By hand or with a spanner, a fitter tightens this part to squeeze a rubber bush on a 6 mm cable; a motor has two, so 100,000 are made a year. It screws on a hood's spigot, 10 mm in diameter, which ends 7 mm in front of the hood's foot and is threaded M10 x 0.75 over its outer 4.4 mm; a rib that stands 1 mm in front of the foot limits the travel. The bush lies against the spigot's end, is 9 mm across, needs 3.4 mm of length when squeezed, and has a 7.8 mm nose that points away from the hood. Beside the tight nut, no fixed neighbour comes nearer than 8.3 mm to the cable's axis. The power lead's hood begins 1.2 mm in front of the signal lead's tight nut, and its foot and screw come within about 5.5 mm of the signal cable's axis.

Fingers and a spanner each need their own grip. The nut is 14 mm across with 32 grooves along its first 7.2 mm, and ends in a hexagon 11.8 mm across flats. The grooves run along the axis, so the piece still draws straight from its mould in PBT-GF30 V0.

The open end has a plain mouth, 10.4 mm wide and 1.6 mm deep, which passes over the spigot's unthreaded root. The thread is tapped after moulding, so the mould needs only a plain core. About 4.2 mm of it is engaged when tight, and about 1.5 mm of wall stays outside it.

The tight nut stands 1.2 mm from the hood, 0.2 mm short of the rib. Its floor then lies 3.4 mm from the spigot's end, as the bush needs. The floor is 1.4 mm thick, with an 8 mm hole for the nose.

The signal lead's nut can back off about 2 mm before its hexagon meets the power hood's foot. That frees the bush, but does not clear the 4.2 mm of engaged thread: to take this nut off, lift the power hood first.

The part in CadQuery (millimetres):

```python
"""Gland nut. Its open end lies on z = 0, 1.2 mm in front of the hood's foot when tight; z points away from the hood."""

import math
import cadquery as cq

DRAFT = 1  # mouldings
LUG_L = 1
GLAND_D = 10
GLAND_PITCH = 0.75
GLAND_L = 7
NUT_D, NUT_L, NUT_RIB_L, NUT_AF = 14, 10.6, 7.2, 11.8
NUT_RIBS, NUT_GROOVE_W, NUT_GROOVE_DEPTH = 32, 0.7, 0.45
NUT_HOLE_D, NUT_FRONT_T, NUT_GAP = 8, 1.4, LUG_L + 0.2
NUT_MOUTH_D, NUT_MOUTH_L = 10.4, 1.6


def tan(degrees):
    return math.tan(math.radians(degrees))


def polar(radius, degrees):
    return radius * math.cos(math.radians(degrees)), radius * math.sin(math.radians(degrees))


def turned(points):
    """A solid of revolution about z from its (radius, z) profile."""
    return cq.Workplane("XZ").polyline(points).close().revolve(360, (0, 0), (0, 1))


NUT_THREAD_END = GLAND_L - NUT_GAP + 1
NUT_FLOOR = NUT_L - NUT_FRONT_T


def nut_outside():
    def ribs(z):
        r = NUT_D / 2 - z * tan(0.7)
        step, half = 360 / NUT_RIBS, math.degrees(NUT_GROOVE_W / NUT_D)
        tooth = [
            (r, -step / 2 + half + 1),
            (r, step / 2 - half - 1),
            (r - NUT_GROOVE_DEPTH, step / 2 - half + 1.5),
            (r - NUT_GROOVE_DEPTH, step / 2 + half - 1.5),
        ]
        return [polar(u, a + k * step) for k in range(NUT_RIBS) for u, a in tooth]

    corner = NUT_D / 2 - NUT_GROOVE_DEPTH - 0.1  # the hexagon stays within the grooves' floors
    hexagon = (
        cq.Workplane("XY", origin=(0, 0, NUT_RIB_L))
        .polygon(6, NUT_AF / math.cos(math.radians(30)))
        .extrude(NUT_L - NUT_RIB_L, taper=DRAFT)
        .intersect(
            turned([(0, NUT_RIB_L), (corner, NUT_RIB_L), (corner - 0.06, NUT_L - 0.7), (corner - 0.8, NUT_L), (0, NUT_L)])
        )
    )
    grip = (
        cq.Workplane("XY")
        .polyline(ribs(0)).close()
        .workplane(offset=NUT_RIB_L)
        .polyline(ribs(NUT_RIB_L)).close()
        .loft(ruled=True)
    )
    return grip.union(hexagon)


def nut_room():
    mouth, core, hole = NUT_MOUTH_D / 2, (GLAND_D - GLAND_PITCH) / 2, NUT_HOLE_D / 2
    thread = [(GLAND_D / 2, NUT_MOUTH_L), (GLAND_D / 2, NUT_THREAD_END), (core, NUT_THREAD_END)]
    return turned([
        (0, 0), (mouth + 0.1, 0), (mouth, NUT_MOUTH_L),
        *thread,
        (core - 0.08, NUT_FLOOR), (hole + 0.03, NUT_FLOOR), (hole, NUT_L), (0, NUT_L),
    ])


result = nut_outside().cut(nut_room())
```
